At the free end of a plotter's arm a toothed belt turns back round two small bearings. Design the piece that holds their M5 axle and lets a technician tension the belt. Datum: the axle, with x pointing away from the arm.

The arm is a 20 mm wide slotted aluminium profile that ends at x = −11. Its flat underside has a lengthwise slot that takes sliding M5 nuts. The belt's middle is 10 mm above that underside. Both runs pull toward the arm, 12 N each at rest and 41 N each if the drive is blocked. A hand may push the axle down with 50 N.

A 24 mm wheel rolls along under the arm, its axle 9.95 mm below the underside. It must be free to come as far as x = −53 and should be stopped within a few millimetres after that. 500 a year, indoors.

The belt pulls day and night above the plate's plane, and acrylic would creep under that. I use 5 mm 6061 aluminium, laser-cut, deburred and anodised.

The plate lies flat under the arm, 20 mm wide to match it. Two 5.5 mm holes at x = −33 and −19 take screws into sliding nuts. The whole plate moves along the slot to tension the belt, so it needs no slot of its own. A third hole takes the axle.

With the drive blocked, 2 × 41 N acts 12.5 mm above the plate's middle: 1,025 N mm. Across a screw hole that gives 1,025 / (14.5 × 5²/6) = 17 MPa. A 50 N push at 19 mm gives about the same.

The square inner end, at x = −41, is also the wheel's stop: the rim meets its lower edge with the wheel's axle at x = −51.9. The outer end is 8 mm past the belt's axle and rounded to 4 mm, as it sticks out at hand height.

The part in CadQuery (millimetres):

```python
"""Idler plate."""

import cadquery as cq

M5_CLEAR = 5.5
PLATE = 5
CORNER = 4
PROFILE = 20
IDLER_X, IDLER_PLATE_LEFT, IDLER_PLATE_L = 351, 310, 49
IDLER_SCREW_X = (318, 332)


result = (
    cq.Workplane("XY")
    .box(IDLER_PLATE_L, PROFILE, PLATE, centered=(False, True, False))
    .translate((IDLER_PLATE_LEFT - IDLER_X, 0, 0))
    .edges("|Z and >X")
    .fillet(CORNER)
    .cut(
        cq.Workplane("XY")
        .pushPoints([(0, 0), *[(x - IDLER_X, 0) for x in IDLER_SCREW_X]])
        .circle(M5_CLEAR / 2)
        .extrude(PLATE)
    )
)
```
